A small toy's only motor drives its gear train through a right-angle first stage. This part is the driving gear on the motor's shaft. Distances are from the motor's front face, along the shaft.

- Shaft: smooth steel, 2 mm diameter, ending at 9 mm.
- Mate: a crown gear of 24 teeth, module 0.5, 20 degree pressure angle. Its teeth cross the shaft between 6.0 and 7.0 mm.
- The crown's tooth tips lie 1.7 mm from the shaft's axis, and the floor between its teeth 2.65 mm.
- Reduction in this stage: 3:1.
- Free room: from 1.8 to 9.4 mm.
- Torque: 0.7 mN m at 7,000 rpm, 2.7 mN m stalled.
- Greased, indoors, no service.
- 100,000 a year.

A 3:1 stage with 24 teeth on the crown leaves 8 on the pinion. So few teeth are badly undercut, and they leave little wall over a 2 mm shaft. I shift the profile out by 0.25 module. The root radius becomes 1.5 mm, so 0.5 mm of wall stays over the bore instead of 0.4. The tips reach 2.6 mm, just inside the crown's floor at 2.65.

The part is moulded in acetal, which runs well in a greased gear train. It is 3.5 mm long, so it covers the 1 mm tooth band with room for error in pressing on.

The bore is 1.95 mm, a press of 0.05 on the smooth shaft. Holding the stalled motor takes only 2.7 N at the shaft's surface. Over 22 mm² at a friction of 0.2 that is 0.6 MPa, which leaves room for creep. A tighter bore would risk splitting the thin wall with age. A 0.15 mm lead-in starts the shaft straight.

The model, in build123d:

```python
"""Motor pinion. z runs along the shaft, away from the motor; z = 0 is the end with the lead-in, 4.8 mm from the motor's front face."""

import math
from build123d import *

Z = 2
ADD = Mode.ADD
CUT = Mode.SUBTRACT
PRESS = 0.05
SHAFT = 2
MODULE = 0.5
BACKLASH = 0.08
PINION_TEETH = 8
SMALL_TEETH = 10
SHIFT = 0.25  # of the tooth profile, outward, in modules


def polar(centre, radius, angle):
    return (centre[0] + radius * math.cos(math.radians(angle)), centre[1] + radius * math.sin(math.radians(angle)))


def point(axis, h, u, v):
    return Vector(*[(h, u, v), (u, h, v), (u, v, h)][axis])


def turned(axis, centre, profile, mode=ADD, rounding=0):
    """A profile of (radius, place along the axis), revolved. rounding: the radius of its corners off the axis."""
    face = Face(Wire.make_polygon([point(axis, h, centre[0], centre[1] - r) for r, h in profile]))
    if rounding:
        face = face.fillet_2d(rounding, [v for v in face.vertices() if (v.center() - point(axis, tuple(v)[axis], *centre)).length > 0.01])
    add(Solid.revolve(face, 360, Axis(point(axis, 0, *centre), point(axis, 1, 0, 0))), mode=mode)


def hole(axis, centre, d, start, end, lead=0, draft=0, mode=CUT):
    """A hole from start to end, with a lead-in at its mouth."""
    way = math.copysign(1, end - start)
    mouth = [(d / 2 + lead, start), (d / 2, start + way * lead)] if lead else [(d / 2, start)]
    turned(axis, centre, [(0, start), *mouth, (d / 2 - math.tan(math.radians(draft)) * abs(end - start), end), (0, end)], mode)


def teeth(count, shift, start, end):
    """Involute teeth of 20 degrees, the first on +x."""
    angle = math.radians(20)
    involute = lambda a: math.tan(a) - a
    pitch = MODULE * count / 2
    base, root = pitch * math.cos(angle), pitch - MODULE * (1.25 - shift)
    tip = pitch + MODULE * (shift + (0.95 if count <= SMALL_TEETH else 1))
    half = (math.pi / 2 + 2 * shift * math.tan(angle)) / count - BACKLASH / pitch / 4 + involute(angle)
    flank = lambda r, k, way: polar((0, 0), r, 360 * k / count + way * math.degrees(half - involute(math.acos(min(base / r, 1)))))
    radii = [max(base, root), (max(base, root) + tip) / 2, tip]
    with BuildSketch(Plane.XY.offset(start)) as outline:
        with BuildLine():
            for k in range(count):
                ThreePointArc([flank(r, k, -1) for r in radii])
                Line(flank(tip, k, -1), flank(tip, k, 1))
                ThreePointArc([flank(r, k, 1) for r in radii])
                Polyline([flank(r, *side) for r, side in ((base, (k, 1)), (root, (k, 1)), (root, (k + 1, -1)), (base, (k + 1, -1))) if r >= root])
        make_face()
    extrude(outline.sketch, end - start)


with BuildPart() as pinion:
    teeth(PINION_TEETH, SHIFT, 0, 3.5)
    hole(Z, (0, 0), SHAFT - PRESS, 0, 3.5, lead=0.15)  # on the motor's smooth shaft; tighter, it splits with age

result = pinion.part
```
